- One of two equal rails that carry all load through the grip of a handheld camera stabiliser, one on each side of a battery pack.
- Datum: grip axis; z = 0 at the rail's foot. x points from the axis to the rail.
- Battery pack: reaches x = 9.6. Grip shell: inner wall at x = 15.6 at the middle, rounding inward toward front and back.
- Foot: a 3 mm steel plate with 3.3 mm holes at x = 12.2, y = ±8, for M3 × 12 screws.
- Top, z = 96.8: a cast housing stands on it. Its tenon has a face at x = 9.9 with M3 threads at y = 0, z = 87 and 93.4; the button heads are 1.65 high.
- Shell pegs, 2.95 mm: y = 0, z = 27.4 and 72.4.
- Two 1 mm leads must run the full length outside the rail.
- Load: 60 N at z = 336 with the grip level, so 10 N m per rail.
- 40,000 a year.

Everything the rail needs along its length is constant, so I extrude it in 6063-T6, mill it to 96.8 mm, drill, tap and anodise it.

The section fills the space between pack and shell: x from 9.9 to 14.9 mm, and 23.6 mm from front to back. Most of the metal lies at the front and back edges, where bending works. Between them a 1.8 mm web leaves an outward channel 9.2 mm wide and 3.2 mm deep. The channel takes the leads and hides the 1.65 mm screw heads.

The second moment of area is about 3,900 mm⁴, so 10 N m gives 10,000 × 11.8 / 3,900 = 30 MPa, low for this alloy.

Two 2.5 mm ports run through the profile at y = ±8. They are tapped M3 for 11 mm at the foot, which saves deep drilling. Cross holes in the web are 3.2 mm for the housing's screws and 3 mm for the pegs.

CAD program (OpenSCAD, mm):

```openscad
// Spine. The rail's foot lies at z = 77.6 here, so heights from the foot are 77.6 less.

$fn = 96;
eps = 0.01;

THREAD = 3;
TAP_DRILL = 2.5;
THREAD_DEPTH = 11;
SHELL_PEGS = [105, 150];
FORK_SCREWS = [164.6, 171];
SPINE_FOOT = 77.6;
SPINE_TOP = 174.4;
SPINE_IN = 9.9;
SPINE_WEB = 11.7;
SPINE_OUT = 14.9;
SPINE_DEPTH = 11.8;
SPINE_PORT = [12.2, 8];
CHANNEL = 4.6;

function unit(v) = v / norm(v);
function xy(c) = [c[0], c[1]];

// Points of the arc of radius r that rounds corner p between its neighbours.
function arc(before, p, after, r) =
    let (
        a = unit(before - p),
        b = unit(after - p),
        half = acos(a * b) / 2,
        centre = p + unit(a + b) * r / sin(half),
        start = p + a * r / tan(half) - centre,
        from = atan2(start[1], start[0]),
        sweep = sign(cross(b, a)) * (180 - 2 * half),
        steps = max(2, ceil(abs(sweep) * $fn / 360))
    )
    [for (i = [0:steps]) centre + r * [cos(from + sweep * i / steps), sin(from + sweep * i / steps)]];

// Lines through corners [u, v, radius].
module outline(corners) {
    n = len(corners);
    polygon([
        for (k = [0:n - 1])
            each arc(xy(corners[(k + n - 1) % n]), xy(corners[k]), xy(corners[(k + 1) % n]), corners[k][2])
    ]);
}

// One of two rails that flank the grip's battery: two screw ports, and a channel for the supply leads between them.
module spine_section() {
    half = [
        [SPINE_WEB, CHANNEL, 0.5],
        [SPINE_OUT, CHANNEL, 0.6],
        [SPINE_OUT - 0.3, SPINE_PORT[1] + 0.6, 6],
        [13.3, SPINE_DEPTH, 0.8],
        [SPINE_IN, SPINE_DEPTH, 0.8]
    ];
    difference() {
        outline([
            each half,
            for (i = [len(half) - 1:-1:0]) [half[i][0], -half[i][1], half[i][2]]
        ]);
        for (s = [-1, 1])
            translate([SPINE_PORT[0], s * SPINE_PORT[1]])
                circle(d = TAP_DRILL);
    }
}

module web_hole(d, z) {
    translate([SPINE_IN - eps, 0, z])
        rotate([0, 90, 0])
            cylinder(d = d, h = SPINE_WEB - SPINE_IN + 2 * eps);
}

difference() {
    translate([0, 0, SPINE_FOOT])
        linear_extrude(height = SPINE_TOP - SPINE_FOOT)
            spine_section();

    // A thread is plain, at its major diameter.
    for (s = [-1, 1])
        translate([SPINE_PORT[0], s * SPINE_PORT[1], SPINE_FOOT - eps])
            cylinder(d = THREAD, h = THREAD_DEPTH + eps);

    for (z = SHELL_PEGS) web_hole(3, z);
    for (z = FORK_SCREWS) web_hole(3.2, z);
}
```
